On top of a robot's outer arm sit the conduit's elbow (M32), a lamp (M16), a push button (M12), two air unions (M12) and a 15-way D-sub. They must stay in place, wired, when the plastic cover is lifted off. Design what carries them; 1,000 a year.

Datum: the elbow joint's axis at the arm's rim, x forward. The conduit enters on this axis. The cover's roof has its inner face at 130 up to x = 94, then falls at 18°; it has a window 49 mm wide from x = -21 to x = 151, and it needs M3 fixings beside the window. Behind the window the roof is closed by a separate tail cover, which needs an M3 fixing at (-26, 0). Feet may stand on a 36 mm wide pad at height -37, with M5 threads at (-44.5, ±11), and on pillars at height 0, with M5 at (157, ±54).

Between them stand motors, 60 mm square, at x = 0 (up to 55) and x = 93 (up to 97). A gearbox begins at x = 170. The conduit tugs with some 50 N. An earth wire and a bracket for the leads go on the rear.

The fittings need a surface just under the roof, and the only places to stand are behind the first motor and ahead of the second. So the panel is a bridge: one strip of 2 mm DC01, laser cut and bent five times. Its top follows the roof, flat and then falling at 18°, and the cover rests on it.

The strip is 67 mm wide, which leaves a margin on each side of the window for six pressed-in M3 nuts that hold the cover. A seventh, at x = -26, holds the tail cover. Its 4.2 mm hole ends 1.9 mm from the start of the bend over the rear leg, and would need about 4 mm to stay round if it were cut to size before bending. So this hole is laser cut at 3 mm, and drilled to 4.2 mm after bending. The rear leg stands 2 mm behind the first motor and narrows to 36 mm for its pad. The front leg ends at x = 168, just short of the gearbox, and its foot widens to 120 mm to reach the pillars.

Conduit, lamp and air unions sit on the flat part, D-sub and button on the slope. Three M4 nuts in the rear leg take the earth wire and the bracket. The panel is powder coated, but its feet and the earth's seat stay bare for contact.

The part in build123d (millimetres):

```python
"""User panel. Its origin is the elbow joint's axis at the arm's rim."""

import math
from collections import namedtuple
from build123d import *

CLEARANCE = {3: 3.4, 4: 4.5, 5: 5.5, 6: 6.6, 8: 9}
SHEET = 2
CLINCH = {3: (4.2, 6.3, 1.5), 4: (5.4, 7.9, 2)}  # self-clinching nuts: hole, body, height


def both_sides(*points):
    return [(x, side * y) for x, y in points for side in (1, -1)]


def slope(degrees):
    return math.tan(math.radians(degrees))


BAND_H = 68
J2_MOTOR_Z = 31
COVER_WALL = 3
ROOF_H = 133
ROOF_KNEE = 94
ROOF_FALL = 18
TAIL_ROOF_SCREW = (-26, 0)  # near a bend: its nut's hole is laser cut at 3, and drilled to size after bending
ROOF_SCREWS, SLOPE_SCREWS = both_sides((24, 28.5), (80, 28.5)), both_sides((66, 28.5))
PANEL_AIR, LAMP_X, DSUB_S, BUTTON_S = both_sides((77, 12)), 37, 22, 47
PANEL_HALF, PANEL_REAR, PANEL_FRONT, PANEL_FOOT, BEND_R = 33.5, -34, 168, 17, 2
PANEL_LEG, PANEL_EAR, PANEL_EARTH = 18, 60, (0, 63)  # half widths of the rear leg and the front foot; earth screw on the rear leg
REAR_FOOT_SCREWS, FRONT_FOOT_SCREWS = both_sides((-44.5, 11)), both_sides((157, 54))
BRACKET_SCREWS = [(-9, 102), (9, 102)]
Fitting = namedtuple("Fitting", "d pitch af nut")
CONDUIT = Fitting(32, 1.5, 36, 4)
LAMP, BUTTON, AIR = Fitting(16, 1, 19, 3), Fitting(12, 0.75, 14, 2.5), Fitting(12, 1, 14, 3)
DSUB_CUT = (11, 27)
DSUB_SCREWS = both_sides((0, 16.65))
UP = (Align.CENTER, Align.CENTER, Align.MIN)


def boss(d, z0, z1, at=((0, 0),), mode=Mode.ADD, on=Plane.XY):
    """Round bosses between two heights over a plane."""
    with Locations(*[on.location * Pos(x, y, min(z0, z1)) for x, y in at]):
        Cylinder(d / 2, abs(z1 - z0), align=UP, mode=mode)


def bore(d, z0, z1, at=((0, 0),), on=Plane.XY):
    boss(d, z0, z1, at, Mode.SUBTRACT, on)


def shifted(points, dx):
    return [(x + dx, y) for x, y in points]


def rounded(length, width, r, at=(0, 0)):
    with BuildSketch() as plan:
        with Locations(at):
            RectangleRounded(length, width, r)
    return plan.sketch


def prism(outline, z0, z1, mode=Mode.ADD, on=Plane.XY):
    extrude(outline.moved(on.location * Pos(0, 0, z0)), amount=z1 - z0, dir=on.z_dir, mode=mode)


SLOPE = Plane(Pos(ROOF_KNEE, 0, ROOF_H) * Rot(0, ROOF_FALL, 0))


def bent_strip(corners, thickness, half):
    """Sheet bent across y along a line of corners (x, height), which is its middle plane."""
    with BuildSketch(Plane.XZ) as edge:
        with BuildLine():
            FilletPolyline(*corners, radius=BEND_R + thickness / 2)
        trace(line_width=thickness)
    return extrude(edge.sketch, amount=half, both=True, mode=Mode.PRIVATE)


def panel_line():
    lift, rear, front = -COVER_WALL - SHEET / 2, PANEL_REAR + SHEET / 2, PANEL_FRONT - SHEET / 2
    low, knee, top = J2_MOTOR_Z - BAND_H + SHEET / 2, ROOF_KNEE + lift * slope(ROOF_FALL / 2), ROOF_H + lift
    return [(PANEL_REAR - PANEL_FOOT, low), (rear, low), (rear, top), (knee, top), (front, top - (front - knee) * slope(ROOF_FALL)), (front, SHEET / 2), (PANEL_FRONT - PANEL_FOOT, SHEET / 2)]


PANEL_FLAT, PANEL_SLOPE = Plane.XY.offset(ROOF_H - COVER_WALL), SLOPE.offset(-COVER_WALL)
LEG = Plane((PANEL_REAR, 0, 0), x_dir=(0, -1, 0), z_dir=(-1, 0, 0))
PANEL_NUTS = [(3, ROOF_SCREWS + [TAIL_ROOF_SCREW], PANEL_FLAT), (3, SLOPE_SCREWS, PANEL_SLOPE), (4, [PANEL_EARTH] + BRACKET_SCREWS, LEG)]

with BuildPart() as panel:
    add(bent_strip(panel_line(), SHEET, PANEL_HALF))
    with Locations((PANEL_REAR + 8, PANEL_LEG, 0), (PANEL_REAR + 8, -PANEL_LEG - 20, 0)):
        Box(40, 20, 400, align=(Align.MAX, Align.MIN, Align.CENTER), mode=Mode.SUBTRACT)
    with Locations((PANEL_FRONT - PANEL_FOOT, 0, 0)):
        Box(PANEL_FOOT - SHEET - BEND_R - 1, 2 * PANEL_EAR, SHEET, align=(Align.MIN, Align.CENTER, Align.MIN))
    for fitting, at, on in ((CONDUIT, [(0, 0)], PANEL_FLAT), (LAMP, [(LAMP_X, 0)], PANEL_FLAT), (AIR, PANEL_AIR, PANEL_FLAT), (BUTTON, [(BUTTON_S, 0)], PANEL_SLOPE)):
        bore(fitting.d + 0.3, -SHEET, 0, at, on)
    prism(rounded(*DSUB_CUT, 2, (DSUB_S, 0)), -SHEET, 0, Mode.SUBTRACT, PANEL_SLOPE)
    bore(CLEARANCE[3], -SHEET, 0, shifted(DSUB_SCREWS, DSUB_S), PANEL_SLOPE)
    for m, at, on in PANEL_NUTS:
        bore(CLINCH[m][0], -SHEET, 0, at, on)
    bore(CLEARANCE[5], -BAND_H, SHEET, REAR_FOOT_SCREWS + FRONT_FOOT_SCREWS)

result = panel.part
```
